- Links the rod of a spring balancer to a pin on a robot's lower arm.
- Pin: 35 mm across. The eye turns on it through a bronze bush, 39 mm outside and 26 long, pressed in.
- Sideways it has 28 mm between a hardened collar and the pin's head.
- Rod: meets the eye square to the pin, its shoulder 25 mm across and 54 mm from the pin's centre, with an M20 end 24 mm long.
- Pull along the rod: 1.3 to 5.1 kN, once up and down in each arm cycle, two shifts a day; never a push.
- Oil mist and scale.
- Quantity: 300 a year.

Bush and rod thread settle most of this part. It is milled from C45 bar and painted; at 300 a year a forging die has little to save on such a small piece.

The thickness is 26 mm, the bush's length, which leaves 1 mm on each side between collar and head. Round the 39 mm seat the eye has a 27 mm radius, so 7.5 mm of steel stands beside the bush. The pull there is 5,100 / (2 × 7.5 × 26) = 13 MPa, low enough for endless cycles.

From the round the sides taper to an end 32 mm wide, with a flat of 26 mm on which the rod's shoulder seats. The M20 thread is 28 mm deep, 4 more than the rod's end, so the shoulder closes first. It leaves 3 mm of wall at each face of the plate. The point of the tapping drill breaks into the bush seat and leaves an opening of about 11 × 16 mm. It lies toward the rod, where a pull doesn't load the bush.

The part in OpenSCAD (millimetres):

```openscad
// Rod eye.

$fn = 192;
eps = 0.01;

LEAD_IN = 0.5;

ROD_THREAD = 20;
ROD_PITCH = 2.5;
ROD_STUD = 24;
EYE_R = 27;
EYE_WIDE = 26;
EYE_LONG = 54;
EYE_BUSH = 39;

EYE = [[0, 0, EYE_R], [3 - EYE_LONG, 13, 3], [3 - EYE_LONG, -13, 3]];

// A taut band round circles [x, y, r].
module band(circles) {
    hull()
        for (c = circles)
            translate([c[0], c[1]]) circle(r = c[2]);
}

// A body of revolution about Z through corners [diameter, z].
module turned(profile) {
    rotate_extrude()
        polygon([for (p = profile) [p[0] / 2, p[1]]]);
}

// An H7 bore with a lead-in.
module seat(d, depth) {
    turned([
        [0, -depth - eps],
        [d, -depth - eps],
        [d, -LEAD_IN],
        [d + 2 * LEAD_IN, 0],
        [d + 2 * LEAD_IN, eps],
        [0, eps]
    ]);
}

module tapped(size, depth, pitch) {
    core = size - pitch;
    // How deep the full diameter of the drill goes.
    deep = depth + 2.5 * pitch;
    turned([
        [0, -deep - core / 2 / tan(70)],
        [core, -deep],
        [core, -depth],
        [size, -depth],
        [size, eps],
        [0, eps]
    ]);
}

difference() {
    linear_extrude(height = EYE_WIDE) band(EYE);

    // bush
    translate([0, 0, EYE_WIDE]) seat(EYE_BUSH, EYE_WIDE);

    // rod
    translate([-EYE_LONG, 0, EYE_WIDE / 2])
        rotate([0, -90, 0])
            tapped(ROD_THREAD, ROD_STUD + 4, ROD_PITCH);
}
```
